- Closes the undriven end of a roller brush and carries it in a bearing.
- Datum: the end of the brush's aluminium core, measuring outward. The core is 50 mm outside, bored 44.5 H8 for 26 mm, with a 6 mm cross hole 9 mm from its end for a spring pin.
- A 3 mm sheet arm stands with its inner face at 48 mm. It has an 18 mm wide slot, open downward.
- The bearing's inner ring, 10 mm bore, lies from 51 to 65 mm and must stay fast on the part down to −20 °C.
- To remove the brush, the user slides it 17 mm outward with the bearing, then lowers it through the slot.
- Worst load: 240 N across the bearing, when the brush meets an obstacle.
- Wet, outdoors. 200 a year.

Removal decides this shape. When the brush moves 17 mm outward, everything thicker than the slot must still be inside the arm. So the 28 mm collar ends at 28 mm: after the slide it stands at 45, 3 mm short of the arm. From there a 14 mm neck runs to the bearing and drops through the 18 mm slot.

At the neck's root the load's lever is 30 mm, so 240 N gives 7.2 N m and 27 MPa. Aluminium 6061, turned from bar and anodised, is strong enough and matches the core.

The journal is 10.01 mm. Aluminium shrinks more than the steel ring, by about 0.005 mm between 20 and −20 °C, so the press fit holds. The step from neck to journal, at 51 mm, locates the ring.

A 44.44 mm spigot enters the core by 24 mm, and a 56 mm flange seats on its end. The 6 mm cross hole takes the pin.

The part in CadQuery (millimetres):

```python
"""Idle plug."""

import math
import cadquery as cq

B2200 = (10, 30, 14)
TIGHT_ON_ALUMINIUM = 0.01  # m6: a steel ring stays fast on an aluminium journal down to -20 C
CORE_D = 50
CORE_L = 1180
CORE_BORE = 44.5
CORE_PIN_D = 6
CORE_PIN_IN = 9
BEAM_Y = 641


def chamfered(points):
    """A lathe profile of (radius, z); a third number chamfers that corner."""
    result = []
    for before, point, after in zip([points[-1], *points], points, [*points[1:], points[0]]):
        if len(point) == 2:
            result.append(point)
            continue
        for other in (before, after):
            share = point[2] / math.dist(point[:2], other[:2])
            result.append((point[0] + (other[0] - point[0]) * share, point[1] + (other[1] - point[1]) * share))
    return result


PLUG_SPIGOT, PLUG_FLANGE_D, PLUG_FLANGE_T = 24, 56, 4
PLUG_OUTSIDE = [(CORE_BORE / 2 - 0.03, -PLUG_SPIGOT, 1), (CORE_BORE / 2 - 0.03, 0), (PLUG_FLANGE_D / 2, 0, 0.3), (PLUG_FLANGE_D / 2, PLUG_FLANGE_T, 0.5)]  # z = 0 at the end of the brush's core
COLLAR_D, COLLAR_L, IDLE_NECK_D, IDLE_JOURNAL_D = 28, 28, 14, B2200[0] + TIGHT_ON_ALUMINIUM
IDLE_SHOULDER, IDLE_END = BEAM_Y - CORE_L / 2, BEAM_Y + B2200[2] - CORE_L / 2  # the bearing's inner ring is pressed on as far as the shoulder
IDLE_PLUG_OUTSIDE = [*PLUG_OUTSIDE, (COLLAR_D / 2, PLUG_FLANGE_T), (COLLAR_D / 2, COLLAR_L, 1), (IDLE_NECK_D / 2, COLLAR_L), (IDLE_NECK_D / 2, IDLE_SHOULDER, 0.3),
                     (IDLE_JOURNAL_D / 2, IDLE_SHOULDER), (IDLE_JOURNAL_D / 2, IDLE_END, 1)]

pin_hole = cq.Workplane("YZ").center(0, -CORE_PIN_IN).circle(CORE_PIN_D / 2).extrude(CORE_D, both=True)

plug = (
    cq.Workplane("XZ")
    .polyline(chamfered([(0, -PLUG_SPIGOT), *IDLE_PLUG_OUTSIDE, (0, IDLE_END)]))
    .close()
    .revolve(360, (0, 0, 0), (0, 1, 0))
    .cut(pin_hole)
)

result = plug
```
